On a foam aileron, the control horn sits under the surface, and this small part on the upper skin gives its two screws something to pull against. The horn's posts come up through the foam, 5 mm across and 10 mm apart, and end level with a flat spot of at most 10 × 18 mm, long side in line with the posts; the screws are 2.2 mm tapping screws with 4.2 mm heads. In flight the pushrod tries to lift the horn off with about 15 N, the part lies in the airstream and in full sun, and 3,000 a year are needed.

Screw heads alone are narrower than the posts and would slip down through the foam with them, so the job is to spread 15 N thinly and stay flat to the air. A plate of 9 × 17 mm nearly fills the flat spot. Less the two posts, it bears on about 104 mm² of foam, at 0.14 MPa.

It is 1.2 mm thick. The screws pull it down onto the ends of the posts, so tightening them can't crush the foam.

I mould it in UV-stabilised nylon, which is tough enough not to crack under a screw head; plain nylon would turn brittle in full sun. At 3,000 a year a small two-part tool is reasonable, and it gives rounded 3 mm corners that don't cut the foam. The sides have 1° of draft from the flat underside. Two 2.4 mm holes, 10 mm apart, clear the screws, so the threads bite only in the posts.

The part in FreeCAD (millimetres):

```python
"""Backing plate."""

import math
import FreeCAD as App
import Part
from FreeCAD import Vector

DRAFT = 1


def outline(size, z, r):
    x, y = size[0] / 2, size[1] / 2
    m = r * (1 - math.sqrt(0.5))  # inset of each corner arc's midpoint
    return Part.Wire([
        Part.LineSegment(Vector(r - x, -y, z), Vector(x - r, -y, z)).toShape(),
        Part.Arc(Vector(x - r, -y, z), Vector(x - m, m - y, z), Vector(x, r - y, z)).toShape(),
        Part.LineSegment(Vector(x, r - y, z), Vector(x, y - r, z)).toShape(),
        Part.Arc(Vector(x, y - r, z), Vector(x - m, y - m, z), Vector(x - r, y, z)).toShape(),
        Part.LineSegment(Vector(x - r, y, z), Vector(r - x, y, z)).toShape(),
        Part.Arc(Vector(r - x, y, z), Vector(m - x, y - m, z), Vector(-x, y - r, z)).toShape(),
        Part.LineSegment(Vector(-x, y - r, z), Vector(-x, r - y, z)).toShape(),
        Part.Arc(Vector(-x, r - y, z), Vector(m - x, m - y, z), Vector(r - x, -y, z)).toShape(),
    ])


def drafted(size, z0, z1, r, draft=DRAFT):
    """A pad or pocket along Z that has its size at z0 and narrows toward z1."""
    lean = abs(z1 - z0) * math.tan(math.radians(draft))
    return Part.makeLoft([outline(size, z0, r), outline([v - 2 * lean for v in size], z1, max(r - lean, 0.3))], True, True)


HORN_SCREWS = 10
BACKING_T = 1.2
BACKING = (9, 17)

plate = drafted(BACKING, 0, BACKING_T, 3)
for y in (HORN_SCREWS / 2, -HORN_SCREWS / 2):
    plate = plate.cut(Part.makeCylinder(1.2, BACKING_T + 2, Vector(0, y, -1)))

result = plate
Part.show(result)
```
